A driverless tug couples to a cart by driving a raised pin into a socket under the cart's frame. This part catches the pin, leads it to the centre and takes the pull.

Datum: the pin's nominal axis, at the underside of the cart's hitch plate; y points to the rear.
- The pin is 30 mm across. Its tip stands 14 mm below the plate.
- It arrives from the rear, up to 40 mm off line, and must end centred within 2 mm.
- The plate offers a welding face from y = -34 to 300. It is 73 mm wide at the front end and 236 mm from y = 12 on.
- A 10 mm wide latch drops through the plate between y = 19 and 140. It hangs below the pin's tip only up to y = 102, and needs a straight lane that far.
- The tug's deck passes 59 mm below the plate; keep 10 mm clear.
- Pull: 430 N forward.
- 50 a year, indoors.

The pin has to be caught, guided and pulled on, and one bent strip does all three. I use a 44 mm wide strip, bent to a hairpin with flared ends. It is cut from 5 mm S235 plate, since flat bar is stocked 40 or 45 mm wide. The closed bow takes the pull, so no joint sits where the pin bears. Each leg carries 215 N on 220 mm², about 1 MPa. The bow is stressed more, because the pin is narrower than the lane and bears on its middle: at most 215 N x 19 mm = 4.1 N m. On the 30 mm of height that the pin overlaps, 125 mm³, that is 33 MPa, a seventh of the yield strength.

The bow's inner radius of 16.5 mm makes a lane 33 mm wide, which leaves the pin 1.5 mm on each side. The lane stays straight for nearly 130 mm, so the latch meets only a centred pin.

Behind it the legs flare by 20° to a mouth 150 mm wide. That catches a pin 60 mm off line, against the 40 mm asked. The knees have an inner radius of 10 mm, twice the thickness, which mild steel bends without cracking.

At 44 mm high, the socket overlaps the pin by 30 mm and leaves 15 mm over the deck.

The part in build123d (millimetres):

```python
"""Hitch socket. One flat strip forms the funnel, the lane and the bow on which the pin pulls.
The origin lies on the pin's axis; z = 0 is the socket's lower edge, 44 below the hitch plate's underside."""

import math
from build123d import *

HITCH_REAR = 300
SOCKET_T, SOCKET_H, SOCKET_BORE, SOCKET_KNEE, KNEE_R, FUNNEL_W = 5, 44, 33, 130, 10, 150
Z = (0, 0, 1)
SIDES = (-1, 1)


def band(start, heading, moves, t, plane):
    """The section of a strip t thick. Its middle runs from start: a number is a straight, a pair a bend of (degrees to the left, inner radius)."""
    spot, way, flanks = Vector(start), Vector(1, 0).rotate(Axis.Z, heading), ([], [])
    for move in moves:
        left = Vector(-way.Y, way.X)
        ends = [spot + left * (side * t / 2) for side in SIDES]
        if isinstance(move, tuple):
            angle, r = move
            pivot = Axis(spot + left * math.copysign(r + t / 2, angle), Z)
            swing = lambda p, share: pivot.position + (p - pivot.position).rotate(Axis.Z, angle * share)
            for flank, p in zip(flanks, ends):
                flank.append(Edge.make_three_point_arc(p, swing(p, 0.5), swing(p, 1)))
            spot, way = swing(spot, 1), way.rotate(Axis.Z, angle)
        else:
            for flank, p in zip(flanks, ends):
                flank.append(Edge.make_line(p, p + way * move))
            spot += way * move
    caps = [Edge.make_line(flanks[0][k] @ u, flanks[1][k] @ u) for k, u in ((0, 0), (-1, 1))]
    return plane * Face(Wire([caps[0], *flanks[0], caps[1], *flanks[1]]))


FUNNEL_FLARE, FUNNEL_L = (FUNNEL_W - SOCKET_BORE) / 2, HITCH_REAR - 8 - SOCKET_KNEE
FUNNEL_ANGLE = math.degrees(math.atan2(FUNNEL_FLARE, FUNNEL_L))
KNEE_SETBACK = (KNEE_R + SOCKET_T / 2) * math.tan(math.radians(FUNNEL_ANGLE) / 2)
SOCKET_START = ((FUNNEL_W + SOCKET_T) / 2, SOCKET_KNEE + FUNNEL_L)
FUNNEL_LEG, SOCKET_LEG = math.hypot(FUNNEL_FLARE, FUNNEL_L) - KNEE_SETBACK, SOCKET_KNEE - KNEE_SETBACK

side = [FUNNEL_LEG, (FUNNEL_ANGLE, KNEE_R), SOCKET_LEG]
with BuildPart() as socket:
    extrude(band(SOCKET_START, -90 - FUNNEL_ANGLE, [*side, (-180, SOCKET_BORE / 2), *side[::-1]], SOCKET_T, Plane.XY), SOCKET_H, dir=Z)

result = socket.part
```
